The robot's load tray needs a bottom. It is fixed to the underside of a rim of 30 mm square aluminium tube, whose inner edges are at x = ±320 and y = ±470 from the tray's centre. Solid corner pieces join the tubes and reach 43 mm in from the upright planes through (±274, ±500) and (±350, ±450). Posts under them reach 40 mm in from the same planes and come up to the rim.

Three 6 mm cross ribs support it from below at y = −240, 0 and 240. A 1.5 mm rubber mat lies on top.

The worst load is one 600 × 400 mm crate of 100 kg. People lift the tray with their fingers under the rim. Indoors, dry. The yearly need is 50.

The ribs divide the length into bays of at most 240 mm, and that span sets the thickness. A 100 kg crate spreads 981/(600 × 400) = 0.0041 N/mm². A 3 mm sheet then sees 0.0041 × 240²/8 ÷ 1.5 = 20 MPa and sags about 1 mm. A 2 mm sheet would sag more than 3 mm and feel loose; 4 mm would add 1.7 kg for nothing.

The material is 5052-H32, which welds well to the tubes and ribs. The outline is 664 × 964 mm, so it laps 12 mm under each tube. That gives a seat for the weld and leaves the outer 18 mm of the rim free for fingers.

At the corners the sheet is cut back to 41 mm from the posts' planes. That clears the posts by 1 mm and still laps 2 mm under the corner pieces, so no gap opens into the tray. The eight corners have a 3 mm radius. It is laser-cut flat, and the lower edge is broken on a router, because hands meet it.

CAD program (OpenSCAD, mm):

```openscad
// Tray floor.

$fn = 96;

tray_x = 350;  // half width
tray_y = 500;  // half length
tray_bevel = [76, 50];
rim = 30;
corner_angle = atan2(tray_bevel[1], tray_bevel[0]);
corner_mid = [tray_x - tray_bevel[0] / 2, tray_y - tray_bevel[1] / 2];
floor_t = 3;
floor_lap = 12;
post_depth = 40;
corner_r = 3;

// A half outline on +x and its mirror image, as one run of points.
function both_sides(half) =
    concat(half, [for (i = [len(half) - 1 : -1 : 0]) [-half[i][0], half[i][1]]]);

function octagon(x, y, bevel) = both_sides([
    [x - bevel[0], -y],
    [x, bevel[1] - y],
    [x, y - bevel[1]],
    [x - bevel[0], y]
]);

// The tray's outline, set in along the sides and at the corners.
function tray_octagon(inset, corner_inset) =
    let (
        s = sin(corner_angle),
        c = cos(corner_angle),
        x = tray_x - inset,
        y = tray_y - inset,
        cut = (x - corner_mid[0]) * s + (y - corner_mid[1]) * c + corner_inset
    )
    octagon(x, y, [cut / s, cut / c]);

linear_extrude(height = floor_t)
    offset(r = corner_r)
        offset(delta = -corner_r)
            polygon(tray_octagon(rim - floor_lap, post_depth + 1));
```
